- 400 a year, for the free end of an alternator. The part closes the housing of a small permanent-magnet generator, which turns at 1800 rpm and gives about 110 V.
- Datum: shaft axis and the housing's end face; y across, z up.
- The end face is a flat cast ring, 192 mm inside and 228 mm outside. It has four M6 threads on a 209 mm circle, at 45° to y and z.
- Inside, the winding ends 11 mm behind that face and the shaft 22 mm behind it.
- Three thin wires in a 6 mm sleeve come straight out at y 73, z 0.
- Outside, a stick-on cable holder, 28 × 28 mm, sits at y 43, z −75 and needs a flat surface.
- No load but its own weight and vibration.
- A 12 mm test finger must not get in.

Nothing presses on this lid. It only has to keep fingers out and let three wires through, so a flat disc is enough: 2 mm DC01, laser-cut and powder coated, with no folds.

- The disc is 230 mm across and covers the 228 mm ring with 1 mm to spare all round.
- Four 6.6 mm holes match the M6 threads. Each keeps 7 mm of metal to the rim.
- The wire hole is 16 mm and lies straight in front of the point where the wires leave the winding, so they need no bend inside. It takes a push-in rubber grommet, for a 16 mm hole in 2 mm sheet and with a 10 mm bore, which goes in before the wires are threaded. Outside, the wires turn toward the cable holder. Without the grommet they would turn over a bare steel edge 2 mm thick, and vibration could chafe them through to a short circuit at 110 V. With the 6 mm sleeve in the grommet, at most 4 mm stays open, too little for the test finger.
- The rest is left plain. The cable holder finds a flat place there, 10 mm clear of the nearest screw head.
- A flat disc also keeps the full 11 mm to the winding. Only the grommet's inner lip stands into that gap; it may be up to 4 mm high, which leaves 7 mm.

The model, in OpenSCAD:

```openscad
// Pilot cover.

$fn = 256;

SHEET = 2;
CLEAR_6 = 6.6;
PILOT_D = 190;
PILOT_BOSS_R = 114;

PILOT_COVER_SCREWS = PILOT_D / 2 + PILOT_BOSS_R;  // pitch circle diameter
PILOT_LEAD = [73, 0];  // y, z
LEAD_HOLE = 16;  // takes a rubber grommet with a 10 mm bore

module cover() {
    translate([-SHEET, 0, 0])
        rotate([90, 0, 90])
            linear_extrude(SHEET)
                difference() {
                    circle(d = 2 * PILOT_BOSS_R + 2);
                    translate(PILOT_LEAD)
                        circle(d = LEAD_HOLE);
                    for (i = [0:3])
                        rotate(45 + 90 * i)
                            translate([PILOT_COVER_SCREWS / 2, 0])
                                circle(d = CLEAR_6);
                }
}

cover();
```
